The last joint of a robot needs a cap that closes its nose, holds the tool bearing and keeps dirt out. Use the nose's front joint face as datum, forward positive.

The nose is 88 mm in diameter and has ten screw holes on 77 mm, every 36°. Six take M4×55 screws and four M4×12; their heads must bear 3.5 mm above the datum. The six long ones go on through the nose into the tilt body, the link behind it, and they alone hold the nose there. The bearing's outer ring, 66 mm outside and 61 inside, stands 2 mm proud. It must be held endways but not centred again. A shim beneath it is picked at assembly, so your part can close metal to metal. The tool flange turns in the middle on a 55 mm land that ends at 7 mm, sealed by a 55 × 63 × 5 lip seal. The customer's tool seats at 12 mm and may cover the whole nose.

Worst moment on the joint: 137 N m. Swarf and coolant outside. Yearly quantity 300.

I make the cap 8 mm high, which leaves 4 mm below the customer's tool. The M4 heads sink into 7.5 mm counterbores, 4.5 mm deep, so nothing stands out to catch swarf.

Loads are light. At the cap, 137 N m on ten screws gives the worst one 4 × 137 / (10 × 0.077) = 710 N. Behind the nose only the six long ones hold, in two groups of three. When the moment turns about the line through the two middle ones, the other four stand 22.6 mm off it and take 137 / (4 × 0.0226) = 1,520 N each. Turned square to that line, it puts 137 × 0.0311 / (2 × 0.0385² + 4 × 0.0311²) = 620 N on each of the four, so at the worst slant between, one takes √(1,520² + 620²) = 1,640 N. All these loads are well within an M4's preload of some 4 kN. Aluminium 6061-T6 does that, and at the end of a long arm its weight counts. I turn it from tube and drill it on the mill.

Inside there are three steps. A 66.04 mm recess, 2 mm deep, drops over the bearing ring with play, so the nose alone centres it. A 61 mm shoulder presses on the ring. Then comes the 63 mm seat for the seal, from 3 to 8 mm, which puts the lip on the 55 mm land. The bare joint face would let coolant creep in, so the cap goes on with a thin film of liquid gasket, which still lets metal meet metal. Coolant can also come down past the screw heads, so the film covers the 2.9 mm of face between the screw holes and the recess too. It must be thin there, or it squeezes out into the bearing. The shoulder is only 1 mm thick at its inner edge, but most of the ring's width bears where the full 6 mm of metal stands behind it.

The model, in FreeCAD:

```python
"""Twist cap. Forward is +z; the datum, the nose's front joint face, lies at z = 93."""

import math
import FreeCAD as App
import Part
from FreeCAD import Vector

PLAY = 0.04
LEAD = 0.5
CLEAR = {3: 3.4, 4: 4.5, 5: 5.5, 6: 6.6, 8: 9, 10: 11, 12: 13.5, 16: 17.5}


def polar(r, angle):
    return r * math.cos(math.radians(angle)), r * math.sin(math.radians(angle))


def ring(pcd, count, start=0):
    return tuple(polar(pcd / 2, start + 360 * k / count) for k in range(count))


FLANGE_BEARING = (50, 66, 8)
FLANGE_SEAL = (55, 63, 5)
NOSE_D = 88
TWIST_SPLIT = 93
TWIST_NOSE = 101
FLANGE_BEARING_X = 87
NOSE_PCD, NOSE_SEAT = 77, 96.5  # ten screws hold the cap, evenly spaced; six go on into the tilt body
NOSE_BOLTS = ring(NOSE_PCD, 2, -36) + ring(NOSE_PCD, 2) + ring(NOSE_PCD, 2, 36)
CAP_BOLTS = ring(NOSE_PCD, 2, 72) + ring(NOSE_PCD, 2, 108)


def turned(points):
    """Revolves a half section of (radius, height) about the z axis."""
    corners = [Vector(r, 0, z) for r, z in points]
    face = Part.Face(Part.makePolygon(corners + corners[:1]))
    return face.revolve(Vector(0, 0, 0), Vector(0, 0, 1), 360)


def steps(*lands, inside=False):
    """A run of (diameter, from, to) as a half section; a fourth and fifth number chamfer that land's two ends."""
    points = []
    for d, low, high, *ends in lands:
        r, way = d / 2, 1 if inside else -1
        first, last = (*ends, 0, 0)[:2]
        points += [(r + way * first, low), (r, low + first)] if first else [(r, low)]
        points += [(r, high - last), (r + way * last, high)] if last else [(r, high)]
    return points


def half_section(outside, inside):
    """Closes an outer and an inner run, both rising, into one outline."""
    return outside + inside[::-1]


def round_body(outside, inside):
    return turned(half_section(steps(*outside), steps(*inside, inside=True)))


FLANGE_BEARING_END = FLANGE_BEARING_X + FLANGE_BEARING[2]
# The joint face, at TWIST_SPLIT, goes on with a thin film of liquid gasket, also between the screw holes and the recess
TWIST_CAP = ([(NOSE_D, TWIST_SPLIT, TWIST_NOSE, LEAD, 1)],
             [(FLANGE_BEARING[1] + PLAY, TWIST_SPLIT, FLANGE_BEARING_END, 0.3), (FLANGE_BEARING[1] - 5, FLANGE_BEARING_END, TWIST_NOSE - FLANGE_SEAL[2]), (FLANGE_SEAL[1], TWIST_NOSE - FLANGE_SEAL[2], TWIST_NOSE, 0, 0.3)])
NOSE_COUNTERBORE = 7.5

cap = round_body(*TWIST_CAP)
for x, y in NOSE_BOLTS + CAP_BOLTS:
    hole = Part.makeCylinder(CLEAR[4] / 2, TWIST_NOSE - TWIST_SPLIT + 2, Vector(x, y, TWIST_SPLIT - 1))
    counterbore = Part.makeCylinder(NOSE_COUNTERBORE / 2, TWIST_NOSE - NOSE_SEAT + 1, Vector(x, y, NOSE_SEAT))
    cap = cap.cut(hole).cut(counterbore)

result = cap
Part.show(result)
```
